A 2,200 kg blender goes to its buyer by lorry, on a skid that serves for this one delivery. Design the skid's left long member. Sizes are in mm from its centre line and mid-length.

Below it lie two cross timbers, 145 wide and 60 high, centred at ±1,328. Through each come two 8 × 120 wood screws, one 50 outward and 30 toward minus, one 50 inward and 30 toward plus.

On top, the machine's end walls press at ±1,376, the one beside the motor with about 7 kN. Their feet, 10 thick, take 12 × 70 lag screws at ±1,419.5, 5 outward. Between them lie two loose legs, 135 wide and 8 thick, held by the same screws 15 inward, at 230, 460, 690, −193, −423 and −653.

Forks lift the member from below, 1.8 m apart. The load may be 4.2 m long at most. We ship 30 a year.

For a single delivery, sawn pine is enough, and it takes screws anywhere. The runner is 200 mm wide, 100 mm high and 3,190 mm long.

The length keeps the feet's lag screws 175 mm from the end grain, over fourteen times their diameter, so the wood should not split. The width gives the 135 mm legs a place to lie. The height is set by lifting, and it suits the screws: the lags enter 60 to 62 mm, and their 65 mm pilot holes leave 35 mm of wood below.

Pilots are 8 mm for the lags and 5.5 mm for the wood screws from below.

Lifting is the hard case. The forks stand 476 mm inside the end walls, and a pilot hole leaves 192 mm of width. That gives 7,000 × 476 / (192 × 100² / 6) = 10 MPa. Ordinary pine should carry no more than about 12 MPa in a short lift. A runner 75 mm high would be enough for the screws, but it would bear 7,000 × 476 / (192 × 75² / 6) = 19 MPa and be overloaded by half. The right runner bears as much and must hold the machine level with this one, so its designer is asked to make it 100 mm high too. Even so, the wood must be free of large knots and the first lift is a test. With forks 1 m apart it would be 19 MPa, so they must be set wide.

CAD program (CadQuery, mm):

```python
"""Left runner."""

import cadquery as cq

SIDES = (-1, 1)
PLATE = 10  # thickness of the machine's end walls
BEARER_H = 60
BEARER_Y = 1328
RUNNER_L, RUNNER_W, RUNNER_H, RUNNER_X = 3190, 200, 100, 530  # the height is for the lift by forks
SKID_SCREW_L = 120
SKID_PILOT = 5.5
SKID_SCREW_AT = ((-50, -30), (50, 30))  # about each crossing
LAG_L = 70
LAG_PILOT = 8
TROUGH_L = 2743
FOOT_HOLE_X, FOOT_HOLE_OUT = 535, 38
INNER_Y = TROUGH_L / 2
FACE_Y = INNER_Y + PLATE
LEG_L = 1067
LEG_HOLE_IN, LEG_HOLE_H = 45, (45, 275, 505)  # from the leg's edge, and up from the end wall's underside once the leg is bolted to it
LEG_LAP = 540
LEG_HOLES = [LEG_L - LEG_LAP + h for h in LEG_HOLE_H]

LEFT_LEG = (-560, -1225)  # runs along +y
RIGHT_LEG = (-560, 1262)  # runs along -y
LAGS = [
    *[(-FOOT_HOLE_X, sy * (FACE_Y + FOOT_HOLE_OUT)) for sy in SIDES],
    *[(RIGHT_LEG[0] + LEG_HOLE_IN, RIGHT_LEG[1] - h) for h in LEG_HOLES],
    *[(LEFT_LEG[0] + LEG_HOLE_IN, LEFT_LEG[1] + h) for h in LEG_HOLES],
]

lag_pilots = (
    cq.Workplane("XY", origin=(0, 0, RUNNER_H))
    .pushPoints([(x + RUNNER_X, y) for x, y in LAGS])
    .circle(LAG_PILOT / 2)
    .extrude(-(LAG_L - 5))
)
skid_pilots = (
    cq.Workplane("XY")
    .pushPoints([(x, s * BEARER_Y + y) for s in SIDES for x, y in SKID_SCREW_AT])
    .circle(SKID_PILOT / 2)
    .extrude(SKID_SCREW_L - BEARER_H + 2)
)

result = (
    cq.Workplane("XY")
    .box(RUNNER_W, RUNNER_L, RUNNER_H, centered=(True, True, False))
    .cut(lag_pilots)
    .cut(skid_pilots)
)
```
